- Carries a cold-liquid tank above a compressor. Full, the tank weighs about 9 kg, centred at y 313.
- Datum: x to the right of the cabinet's middle, y back from its front, z up from the bench.
- Tank: 21 mm spacers stand on this part's top at z 177; M5 studs at (±35, 200) and (±20, 426).
- Cold tubes pass down from the tank: 12 mm at (-62, 398), (46, 404), (-30, 404) and (-64, 200); 10 mm at (-32, 366.5) and (-66, 348). They must not touch metal.
- Compressor: top z 165, shell x -57 to 77 at its widest. Its pipe stubs and terminal box reach x -94 and 98, but end below z 105.
- Front support: duct walls, outer faces x ±81.2, rivets at y 92, z 151 and 166. Fans fill the space between x ±60 as far back as y 128.
- Rear support: panel at y 465, M4 screws at x ±50, z 163.
- Lines and wiring are held at the sides. Right: push-in tie mounts for 4.8 mm holes at z 164, y 105, 128, 180, 275 and 370; a P-clip with a 4 mm rivet at y 159.5, z 151. Left: a P-clip with a 4 mm rivet at y 129.2, z 151; a cable tie at z 163 round an upright 16 mm hose centred at x -91.1, y 138.
- Condensation is likely.
- Yearly need: 1,000.

This shelf spans 373 mm between its supports, with the compressor 10 mm below. A flat 1.9 mm sheet has only 159 × 1.9³ / 12 ≈ 91 mm⁴ against bending.

So the sides fold down 34 mm, outside the compressor's shell. They end at z 143, 38 mm above its stubs and terminal box. These legs alone have 2 × 1.9 × 34³ / 12 ≈ 12,400 mm⁴. The front support takes 88 × 152 / 373 ≈ 36 N, so the stress at the front studs is about 36 × 108 / (2 × 1.9 × 34² / 6) ≈ 5 MPa. The material is 1.9 mm galvanised steel, laser-cut and folded; the zinc is there for condensation.

- **Front.** The tray ends at y 163. Only the legs run on, as rails to y 84, past the fans to the duct walls.
- **Rear.** A 22 mm flange turns down against the panel. Its two 5.4 mm holes take pressed-in nuts for screws from outside.
- **Cold tubes.** Six 18 mm holes leave 3 mm round the 12 mm tubes and 4 mm round the others.
- **Studs.** Holes of 6.5 mm give the M5 studs some play.

The model, in build123d:

```python
"""Shelf."""

import math
from build123d import *

DEPTH = 465
SIDES = (-1, 1)
T, FRAME_T = 1.21, 1.9  # 18 and 14 gauge
BACK = DEPTH + FRAME_T  # outside of the rear panel
PANEL_W = 160
RAIL_X = PANEL_W / 2 + T + FRAME_T  # outside of the shelf's legs
SLIT_Y = 138
STUD_HOLE = 6.5
RIVET_HOLE = 4.1
CLINCH_M4 = 5.4
DECK_Z = 335
SADDLE_HOLE = 4.8
MAINS_Y = 105
MOTORS_Y = 146
LEDGE_LANE = 32
FIN_Y = 54.5
TUBE_PITCH = 25
NARROW_TUBE = (6.35, 0.7)
TUBES = [((k - 2.25) * TUBE_PITCH * (-1) ** row, FIN_Y + (1 - row) * TUBE_PITCH * math.sin(math.radians(60))) for row in range(3) for k in range(6)]
SHELF_Z, FOAM = 177, 21
TANK_L = 258
TANK_Y = 313
COIL_X = 66
COIL_OUT, LOOP_R = (-COIL_X, 348), 18.5  # LOOP_R: how far apart the two 10 mm tubes stand in y
COIL_IN = (-32, COIL_OUT[1] + LOOP_R)
FEED = (-62, 398)
RETURN = (46, 404)
OVERFLOW = (-30, 404)
SIGHT = (-64, 200)
FLOOR_STUBS = [FEED, RETURN, OVERFLOW, SIGHT]
TANK_STUDS = [(s * x, TANK_Y + y) for s in SIDES for x, y in ((35, -113), (20, 113))]
STUB_D = 12
HOSE = (16, 3)
GAS_X = -75
LINE_Y = 116
DRIER_D = 19
DRIER_Y = 140
LIQUID_X = TUBES[-1][0]
GLASS = (-RAIL_X - HOSE[0] / 2, SLIT_Y)
X, Y, Z = Vector(1, 0, 0), Vector(0, 1, 0), Vector(0, 0, 1)
FLIP = Rot(180, 0, 0)


def seat(at, facing):
    return Plane(at, z_dir=facing).location


def pattern(place, points, z=0):
    return [place * Pos(x, y, z) for x, y in points]


def holder(at, facing, along):
    """A seat whose y lies along the wires."""
    return Plane(at, x_dir=along.cross(facing), z_dir=facing).location


CLAMP_X, CLAMP_EYE = RAIL_X - FRAME_T, 7  # two P-clips inside the shelf's rails keep the lines' modes far above the compressor's 58 Hz
LINE_CLAMP, DRIER_CLAMP = (NARROW_TUBE[0], CLAMP_X + GAS_X), (DRIER_D, CLAMP_X - LIQUID_X)  # what it holds, and how far off the rail
CLAMPS = [Plane((s * CLAMP_X, y, SHELF_Z - 26), x_dir=Y, z_dir=-s * X).location for s, y in zip(SIDES, (LINE_Y, DRIER_Y))]
SHELF_SCREWS = [seat((s * 50, BACK, SHELF_Z - 14), Y) for s in SIDES]
SHELF_RIVETS = [seat((s * RAIL_X, 92, SHELF_Z - z), s * X) for s in SIDES for z in (11, 26)]
CLAMP_RIVETS = [place * Pos(off + CLAMP_EYE, 0, -FRAME_T) * FLIP for place, (_, off) in zip(CLAMPS, (LINE_CLAMP, DRIER_CLAMP))]
TIES = [Pos(*GLASS, z - 14) for z in (SHELF_Z, DECK_Z)]
SADDLES = {"mains top": holder((RAIL_X, MAINS_Y, DECK_Z - 16), X, Z), "motors top": holder((RAIL_X, MOTORS_Y, DECK_Z - 16), X, Z),
           "ledge": holder((-18, LEDGE_LANE, DECK_Z), Z, X),
           "mains rail": holder((RAIL_X, MAINS_Y, SHELF_Z - 13), X, Z), "fan rail": holder((RAIL_X, 128, SHELF_Z - 13), X, Z),
           **{f"pump {k}": holder((RAIL_X, y, SHELF_Z - 13), X, Y) for k, y in enumerate((370, 275, 180), 1)}}


def block(x, y, z, mode=Mode.ADD):
    """A box between two limits on each axis; a single number is a width about zero."""
    limits = [v if isinstance(v, tuple) else (-v / 2, v / 2) for v in (x, y, z)]
    with Locations(tuple(sum(v) / 2 for v in limits)):
        Box(*[abs(b - a) for a, b in limits], mode=mode)


def holes(d, places, reach=7):
    with Locations(*places):
        Cylinder(d / 2, 2 * reach, mode=Mode.SUBTRACT)


def flange(corner, out, up, width, height, t=T, r=None, relief=False):
    """A square bend and its leg. The sheet runs along `out` to `corner`, the middle of the outside edge, and turns to `up`."""
    outer = (r or t) + t
    plane = Plane(corner, x_dir=out, z_dir=out.cross(up))
    if relief:
        with Locations(plane * Pos(0, t / 2)):
            Box(2 * outer, t, width + 3, mode=Mode.SUBTRACT)
        with Locations(*[plane * Pos(-outer - 0.2, t / 2, s * (width + 1.5) / 2) for s in SIDES]):
            Box(1, t, 1.5, align=(Align.MIN, Align.CENTER, Align.CENTER), mode=Mode.SUBTRACT)
            Cylinder(0.75, t, rotation=(90, 0, 0), mode=Mode.SUBTRACT)
    with BuildPart() as bend:
        with BuildSketch(plane):
            with Locations((-outer, outer)):
                Circle(outer)
                Circle(outer - t, mode=Mode.SUBTRACT)
                Rectangle(outer, outer, align=(Align.MIN, Align.MAX), mode=Mode.INTERSECT)
            with Locations((0, outer)):
                Rectangle(t, height - outer, align=(Align.MAX, Align.MIN))
        extrude(amount=width / 2, both=True)
    add(bend.part)


def channel(z, ends, leg):
    """A level tray whose sides turn down outside the duct walls."""
    block(2 * RAIL_X - 4 * FRAME_T, ends, (z - FRAME_T, z))
    for s in SIDES:
        flange((s * RAIL_X, sum(ends) / 2, z), s * X, -Z, ends[1] - ends[0], leg, FRAME_T)


def tie_slots():
    with Locations(*[tie * Pos(HOSE[0] / 2, s * (HOSE[0] / 2 + 1.25)) for tie in TIES for s in SIDES]):
        Box(6, 2.5, 5, mode=Mode.SUBTRACT)


t, front, leg = FRAME_T, TANK_Y - TANK_L / 2 - FOAM, 34
with BuildPart() as shelf:
    channel(SHELF_Z, (front, DEPTH - 2 * t), leg)
    flange((0, DEPTH, SHELF_Z), Y, -Z, PANEL_W - 10, 22, t)
    for s in SIDES:  # rails that reach past the fans
        block((s * RAIL_X, s * (RAIL_X - t)), (84, front), (SHELF_Z - leg, SHELF_Z - 2 * t))
    holes(STUB_D + 6, pattern(Pos(), [*FLOOR_STUBS, COIL_IN, COIL_OUT], SHELF_Z))
    holes(STUD_HOLE, pattern(Pos(), TANK_STUDS, SHELF_Z))
    holes(CLINCH_M4, SHELF_SCREWS)
    holes(RIVET_HOLE, SHELF_RIVETS + CLAMP_RIVETS)
    holes(SADDLE_HOLE, SADDLES.values())
    tie_slots()

result = shelf.part
```
